Above a touchscreen, a sheet-metal clamp pulls an ABS chest shell against the monitor's flange with 22 N and so squeezes a foam gasket. What's missing is the piece inside the shell that the clamp's 2.9 x 13 tapping screw bites into. Measured from the monitor's top edge and the back of its flange, the screw stands 4.3 mm above the edge and points forward through the 2 mm clamp. The clamp must come to rest on this piece level with the flange's back, and it reaches 9 mm over the flange. The shell's inner face is curved here, with a radius of 127 mm about a level axis 27 mm below the edge and 102.3 mm behind the flange's back. Two per robot make 400 a year.

How far this piece stands off the shell decides the gasket's squeeze: the clamp stops when it lies on the block. So the height matters most, and the part is printed in 0.2 mm layers, in ABS that solvent bonds to the shell.

The front face is cut to 126.9 mm radius, leaving 0.1 mm for the bond. Over the block's 8 mm width the height falls from 21.6 to 19.6 mm. The side towards the monitor keeps 0.3 mm from its edge.

The clamp's pull is off-centre, about 22 x 8.8 = 194 N mm. On a bond 30 mm long and 8 wide this adds 194 / 320 = 0.6 MPa, which a solvent joint can carry. A 2.3 mm pilot hole, 14 mm deep, takes the 11 mm of screw beyond the clamp and leaves more than 6 mm in front of it.

The model, in FreeCAD:

```python
"""Brow block, bonded into the chest above the screen, where the shell is curved. y = 0 is the monitor's top edge, z = 0 the back of its flange; y points up, z forward."""

import FreeCAD as App
import Part
from FreeCAD import Vector

BOND = 0.1  # glue line
PILOT = {2.9: 2.3, 4.2: 3.3}  # pilot holes for tapping screws
TORSO_R = 130
FRONT_WALL = 3
SCREEN_V = -291
BEZEL_DEPTH = 8
GASKET_FITTED = 2.7
MONITOR = (374, 636, 40)
MONITOR_FLANGE = 14
GLASS_DEPTH = BEZEL_DEPTH + FRONT_WALL + GASKET_FITTED  # depths are taken from the outer faces
FLANGE_DEPTH = GLASS_DEPTH + MONITOR_FLANGE
BLOCK_L = 30
BLOCK_W = 8
BLOCK_GAP = 0.3
BLOCK_SCREW = (0, BLOCK_GAP + BLOCK_W / 2)


def make_bezel_block():
    """Bonded into the chest along the monitor's edge."""
    block = Part.makeBox(BLOCK_L, BLOCK_W, FLANGE_DEPTH - FRONT_WALL - BOND, Vector(-BLOCK_L / 2, BLOCK_GAP, 0))
    return block.cut(Part.makeCylinder(PILOT[2.9] / 2, 14, Vector(*BLOCK_SCREW, 0)))


shell = Part.makeCylinder(
    TORSO_R - FRONT_WALL - BOND,
    2 * BLOCK_L,
    Vector(-BLOCK_L, -SCREEN_V - MONITOR[1] / 2, FLANGE_DEPTH - TORSO_R),
    Vector(1, 0, 0),
)

result = make_bezel_block().common(shell)
Part.show(result)
```
